- Carries the navigation lidar on top of a driverless truck, and is what a fitter levels.
- Lidar: 0.8 kg, foot 76 mm square with 10 mm corners, four M5 threads 12 mm deep at ±28 mm from its middle. Its body, 106 x 112 mm with 32 mm corners, begins 12 mm above the foot's underside.
- Below: four M5 screws rise from a base plate at ±42 mm from the same middle, with spacers 12 mm in diameter and 4 mm high. Thinner or thicker spacers set the level.
- Screw heads under the table may dip into 12 mm holes in the base at ±28 mm.
- Nothing should stand out past the straight sides of the lidar's body.
- Indoors, with the truck's vibration; 200 a year.

Level is everything here: 0.1 mm of spacer across the 84 mm pitch tilts the beam by 1.2 mm in every metre. The table must not bend when its corners are drawn down, so it is 12 mm thick, in 5052 aluminium.

At 104 mm square it stays just inside the sides of the lidar's body, and only its corners show past the rounded ones above. The spacers still bear fully, 4 mm in from the edge.

All eight holes are plain 5.5 mm. The lidar is screwed on from below first, and then the pair goes onto its spacers. The four levelling screws come up last, into nuts that sit on the table beside the foot's rounded corners, under the edge of the body. There is 12 mm of height there, enough for a 10 mm dome nut.

A flat plate with plain holes needs only laser cutting and drilling. It is tumbled and left bare.

CAD program (FreeCAD, mm):

```python
"""Lidar table."""

import FreeCAD as App
import Part
from FreeCAD import Vector

Z = Vector(0, 0, 1)
SIDES = (1, -1)
CLEAR = {3: 3.4, 4: 4.5, 5: 5.5, 6: 6.6, 8: 9, 10: 11, 12: 13.5, 16: 17.5, 20: 22}
LEVEL = 104
LEVEL_T = 12
LEVEL_SCREW = 42
LIDAR_SCREW = 28


def corners(a, b=None):
    return [(s * a, t * (a if b is None else b)) for s in SIDES for t in SIDES]


def drill(shape, d, points, way, depth):
    return shape.cut([Part.makeCylinder(d / 2, depth, Vector(*p), way) for p in points])


LIDAR_SCREWS = corners(LIDAR_SCREW)
inner_hole = CLEAR[5]

plate = Part.makeBox(LEVEL, LEVEL, LEVEL_T, Vector(-LEVEL / 2, -LEVEL / 2, 0))
upright = [e for e in plate.Edges if e.BoundBox.ZLength > LEVEL_T / 2]
plate = plate.makeFillet(5, upright)
plate = drill(plate, CLEAR[5], [(*p, 0) for p in corners(LEVEL_SCREW)], Z, LEVEL_T)
plate = drill(plate, inner_hole, [(*p, 0) for p in LIDAR_SCREWS], Z, LEVEL_T)

result = plate
Part.show(result)
```
